This is the runner on which one side of a 150 kg drone stands. Two leg tees, each with a 38.4 mm bore and 80 mm long, are threaded onto it and bonded, their centres 501 mm apart. Rubber ferrules for 38 mm tube grip 50 mm of each end, and only they touch the ground. The aircraft's centre lies 237 mm behind the front tee's centre, and the runner should reach at least 330 mm ahead of and behind that centre, so that a gust doesn't tip the aircraft. In a hard landing each tee presses down with 1.5 kN. Expect mud, water and 120 pieces a year.

Tees and ferrules slide on from the ends, so the runner is a straight tube of 38 mm with nothing on its outside.

It is 740 mm long, 380 ahead of the aircraft's centre and 360 behind it. That leaves 143 mm in front of the front tee's centre and 96 mm behind the rear one's, enough for the tee's half length and the ferrule's 50 mm grip.

Because only the ends touch the ground, the tube works as a beam. The front end carries about 1.4 kN, and at 143 mm that bends the tube with 200 N m at the front tee. With a 2 mm wall the section modulus is 1934 mm³ and the stress 104 MPa, well under the yield of 6061-T6. The tube is sawn to length and anodised; no hole weakens it, since the adhesive holds the tees.

The part in CadQuery (millimetres):

```python
"""Skid, drawn along z from its front end; the aircraft's centre lies at z = 380."""

import cadquery as cq

SKID_D = 38
SKID_L = 740
LEG_WALL = 2

result = (
    cq.Workplane("XY")
    .circle(SKID_D / 2)
    .circle(SKID_D / 2 - LEG_WALL)
    .extrude(SKID_L)
)
```
